One finger moves this part to free a server bezel. In mm: x outward from the lock slot's centre, y from mid-height, z forward from the chassis.

- **End wall:** x 31.4–33.5, holes 4.5 high at y ±23.5, z 4–11.25.
- **Ear strikes:** begin at x 34, rear face z 11; catches must reach x 39 and snap in when pushed backward.
- **Travel:** 6 inward.
- **Lock slot:** 3.1 wide. Beside it runs a groove 6 high, z 22.2–23.5. Any lock must block the slider.
- **Steel plate:** |x| under 4.25, z 21.2–22.2; stake heads to z 20.2 at y ±7.5.
- **Bridge:** underside z 23.
- **Cap's arms:** hollow, above and below the grip; backs z 8.5, in front of the legs.
- **Cover:** front z 4, 1 thick; slots y ±14.5–17.5, x 9 to -0.5.
- **Spring:** 6 outside, axis z 7.25, inner seat x -8.8, fitted length 19.3.

Loads: 69 N per catch, 100 N finger push against a lock. One mould slide; 100,000 yearly.

It slides on plastic and steel without grease, so it is moulded in acetal, with one slide for the spring's pocket and the room behind the tongue.

Two legs carry teeth of 4 x 6.75 mm. Their front faces are square at z 11, so a pull cannot cam them back; 45 degree ramps behind let them snap in. At 69 N, 3 mm out, the root sees 7 MPa.

The finger presses a 2 mm wall and then pulls on its 1.7 mm lip. A tongue of 5 x 1 mm runs from the top of this wall into the groove and ends 0.25 mm from the slot, where any lock stops it.

A nose 10.4 mm high backs the wall up to z 20.95. This cuts the tongue's lever from 5.35 to 1.9 mm: 100 × 1.9 / (10.4 × 2² / 6) = 27 MPa, against 77 MPa over the same width without it.

Two keys of 3 x 2 mm run in the cover's slots and end the travel at 6 mm.

The part in FreeCAD (millimetres):

```python
"""Latch slider, in the brief's frame except that X runs inward here: the brief's x 39 is X -39."""

from math import radians, tan
import FreeCAD as App
import Part
from FreeCAD import Vector

HEIGHT = 87
DEPTH = 25
WALL = 2
SKIRT = 1.5
DRAFT = 2
RIB_DRAFT = 0.5
SCOOP_DRAFT = 3
PLAY = 0.25
CORE_R = 1
SCOOP_R = 1
WEB_Z = 8.5  # back of the arms and skirts
END_WALL_X = 214.5
TOOTH_L, CATCH_Z = 5.5, 11  # the teeth, to the server maker's own sizes: they stay in when a pull bows the bezel
LUG_Z = 4
LOCK_X = 181
LOCK_SLOT = (3.1, 7.1)
LOCK_WALL, ROOF_Z = 3.8, 23.5  # skin, the tunnel of the latch's tongue, and steel
SHEET = 1
PLATE = (8.5, 21)
PLATE_Z = DEPTH - LOCK_WALL
STROKE = 6
GRIP_LIP_X, GRIP_Y, GRIP_Z = -15, 17, DEPTH - WALL - PLAY
BODY_X, BODY_Z, NOSE_Y = -PLATE[0] / 2 - PLAY, 17.5, 5.2  # the grip's body, and the nose on it that braces the tongue
SPRING_X = BODY_X - STROKE  # the inside of the wall that the finger presses
GRIP_X = SPRING_X - WALL  # its outside, behind the lip
TONGUE_W, TONGUE_T, TONGUE_LEAD = 5, 1, 0.2  # it runs inside the slot's wall and ends beside the slot, so any lock stops it
TONGUE_X, TONGUE_Z = -LOCK_SLOT[0] / 2 - PLAY, (PLATE_Z + SHEET + ROOF_Z - TONGUE_T) / 2
LEG_Y, LEG_W, TOOTH_W = 20.5, 6, 4
LEG_BACK_Z, LEG_FRONT_Z = LUG_Z + PLAY, WEB_Z - PLAY
TOOTH_X, TOOTH_Y = LOCK_X - END_WALL_X - TOOTH_L, LEG_Y + LEG_W / 2
BRACE_X, BRACE_Z = (-9.5, -6.5), 14  # ribs from the grip along the legs, inside the cap's arms
KEY, KEY_X, KEY_Y, KEY_H, KEY_LEAD = (3, 2), -7, 16, 1.8, 0.4
SPRING_D = 6
SPIGOT_W = 4.2
SPIGOT_L = 5
SPRING_Z = LEG_BACK_Z + SPRING_D / 2
NEST_W = SPRING_D + 2 * PLAY


def lean(height, angle):
    return height * tan(radians(angle))


def rectangle(x0, x1, y0, y1):
    return [(x0, y0), (x1, y0), (x1, y1), (x0, y1)]


def flipped(corners):
    return [(x, -y) for x, y in reversed(corners)]


def mirrored(corners):
    """A whole outline from its upper half."""
    return corners + flipped(corners)


def inset(corners, amount):
    """A counterclockwise outline with every side moved inward, its corners kept sharp."""
    points = [Vector(x, y, 0) for x, y in corners]
    moved = []
    for before, point, after in zip(points[-1:] + points[:-1], points, points[1:] + points[:1]):
        u, v = (point - before).normalize(), (after - point).normalize()
        corner = point + (v - u) * (amount / u.cross(v).z)
        moved.append((corner.x, corner.y))
    return moved


def polygon_face(points):
    return Part.Face(Part.makePolygon(points + points[:1]))


def prism(corners, back, front, angle, at):
    """A drafted extrusion that has its outline at height `at`; a positive angle narrows it toward the front."""
    bottom, top = [[Vector(x, y, z) for x, y in inset(corners, lean(z - at, angle))] for z in (back, front)]
    sides = [[bottom[i - 1], bottom[i], top[i], top[i - 1]] for i in range(len(corners))]
    return Part.Solid(Part.Shell([polygon_face(points) for points in [bottom, top] + sides]))


def rounded_prism(corners, back, front, angle, radius):
    """A drafted extrusion of a rectangle with rounded corners that has its outline at the back."""
    (x0, y0), (x1, y1) = corners[0], corners[2]
    height, d = front - back, lean(front - back, angle)
    ya, xa = y0 + radius, x0 + radius
    across = polygon_face([Vector(x0, ya, back), Vector(x1, ya, back), Vector(x1 - d, ya, front), Vector(x0 + d, ya, front)])
    along = polygon_face([Vector(xa, y0, back), Vector(xa, y1, back), Vector(xa, y1 - d, front), Vector(xa, y0 + d, front)])
    parts = [along.extrude(Vector(x1 - x0 - 2 * radius, 0, 0))]
    for i, (x, y) in enumerate(inset(corners, radius)):
        center = Vector(x, y, back)
        corner = Part.makeCone(radius, radius - d, height, center, Vector(0, 0, 1), 90)
        parts.append(corner.rotated(center, Vector(0, 0, 1), 180 + 90 * i))
    return across.extrude(Vector(0, y1 - y0 - 2 * radius, 0)).multiFuse(parts).removeSplitter()


def profile(corners):
    """An outline in X and Z, drawn through the whole height."""
    return polygon_face([Vector(x, -HEIGHT, z) for x, z in corners]).extrude(Vector(0, 2 * HEIGHT, 0))


def grip():
    """The grip as a block, stepped to pass behind the slot plate and between its pegs."""
    block = rounded_prism(rectangle(GRIP_LIP_X, BODY_X, -GRIP_Y, GRIP_Y), LEG_FRONT_Z, GRIP_Z, SCOOP_DRAFT, SCOOP_R)
    for y0, y1, z in ((-LEG_Y, LEG_Y, PLATE_Z - PLAY), (NOSE_Y, LEG_Y, BODY_Z), (-LEG_Y, -NOSE_Y, BODY_Z)):
        block = block.cut(prism(rectangle(SPRING_X, 0, y0, y1), z, GRIP_Z, -RIB_DRAFT, BODY_Z))
    return block


def from_wall(corners, length, angle):
    """A drafted extrusion along X from the pressed wall, its outline in Y and Z."""
    shape = prism(corners, 0, length, angle, 0)
    shape.Placement = App.Placement(Vector(SPRING_X, 0, 0), App.Rotation(Vector(1, 1, 1), 120))
    return shape


def nest(front, reach):
    """The spring's pocket, open to the back and toward the centre."""
    return from_wall(rectangle(-NEST_W / 2, NEST_W / 2, LEG_BACK_Z, front), reach, -RIB_DRAFT)


shoulder, leg_top = LOCK_X - END_WALL_X + WALL + lean(LEG_FRONT_Z, RIB_DRAFT), LEG_Y + LEG_W
y0, y1 = TOOTH_Y - TOOTH_W / 2, TOOTH_Y + TOOTH_W / 2
outline = [(BODY_X, leg_top), (shoulder, leg_top), (shoulder, y1), (TOOTH_X, y1), (TOOTH_X, y0), (shoulder, y0), (shoulder, LEG_Y), (GRIP_X, LEG_Y)]
head = rectangle(TOOTH_X, shoulder, y0, y1)
brace = [(BRACE_X[1], GRIP_Y - WALL), (BRACE_X[1], y0 + SKIRT / 2), (GRIP_X, y0 + SKIRT), (shoulder - SKIRT, y0 + SKIRT), (shoulder - SKIRT, y0),
         (GRIP_X, y0), (BRACE_X[0], y0 - WALL), (BRACE_X[0], GRIP_Y - WALL)]
slope = [(GRIP_LIP_X, BRACE_Z), (shoulder + SKIRT, CATCH_Z), (TOOTH_X, CATCH_Z), (TOOTH_X, BRACE_Z)]
ramp = [(TOOTH_X, LEG_BACK_Z), (TOOTH_X + TOOTH_L, LEG_BACK_Z), (TOOTH_X, LEG_BACK_Z + TOOTH_L)]
core = [(BODY_X, leg_top), (shoulder, leg_top), (shoulder, LEG_Y), (GRIP_X, LEG_Y), (GRIP_X, GRIP_Y - SKIRT), (BODY_X, GRIP_Y - SKIRT)]
cell = rectangle(SPRING_X, BODY_X - WALL, NEST_W / 2 + SKIRT, GRIP_Y - WALL)

slider = grip()
slider = slider.cut(prism(rectangle(TOOTH_X, GRIP_X, -LEG_Y, LEG_Y), LEG_FRONT_Z, GRIP_Z - WALL, RIB_DRAFT, LEG_FRONT_Z))  # the finger hooks behind the lip
slider = slider.fuse(prism(mirrored(outline), LEG_BACK_Z, LEG_FRONT_Z, -RIB_DRAFT, LEG_FRONT_Z))
for c in (head, flipped(head)):
    slider = slider.fuse(prism(c, LEG_FRONT_Z, CATCH_Z, RIB_DRAFT, LEG_FRONT_Z))
for c in (brace, flipped(brace)):
    slider = slider.fuse(prism(c, LEG_FRONT_Z, BRACE_Z, RIB_DRAFT, LEG_FRONT_Z))
slider = slider.removeSplitter()
slider = slider.cut(profile(ramp)).cut(profile(slope))  # the teeth: lead-in behind, square catch in front

tongue = Part.makeBox(TONGUE_X - GRIP_X, TONGUE_W, TONGUE_T, Vector(GRIP_X, -TONGUE_W / 2, TONGUE_Z))
tip = [e for e in tongue.Edges if e.BoundBox.XMin > TONGUE_X - TONGUE_LEAD and e.BoundBox.YLength > TONGUE_W / 2]
slider = slider.fuse(tongue.makeChamfer(TONGUE_LEAD, tip))

for c in (core, flipped(core)):
    slider = slider.cut(prism(inset(c, SKIRT), LEG_BACK_Z, LEG_FRONT_Z - WALL, DRAFT, LEG_BACK_Z))
for c in (cell, flipped(cell)):
    slider = slider.cut(rounded_prism(c, LEG_BACK_Z, BODY_Z - WALL, DRAFT, CORE_R))
slider = slider.cut(nest(PLATE_Z - PLAY - WALL, -SPRING_X))

# spigot for the spring
spigot = from_wall(rectangle(-SKIRT / 2, SKIRT / 2, SPRING_Z - SPIGOT_W / 2, SPRING_Z + SPIGOT_W / 2), SPIGOT_L, DRAFT)
slider = slider.fuse(spigot)

# keys for the cover's slots
for y in (-KEY_Y, KEY_Y):
    key = Part.makeBox(KEY[0], KEY[1], KEY_H, Vector(KEY_X - KEY[0] / 2, y - KEY[1] / 2, LEG_BACK_Z - KEY_H))
    rim = [e for e in key.Edges if e.BoundBox.ZMax < LEG_BACK_Z - KEY_H / 2]
    slider = slider.fuse(key.makeChamfer(KEY_LEAD, rim))

result = slider.removeSplitter()
Part.show(result)
```
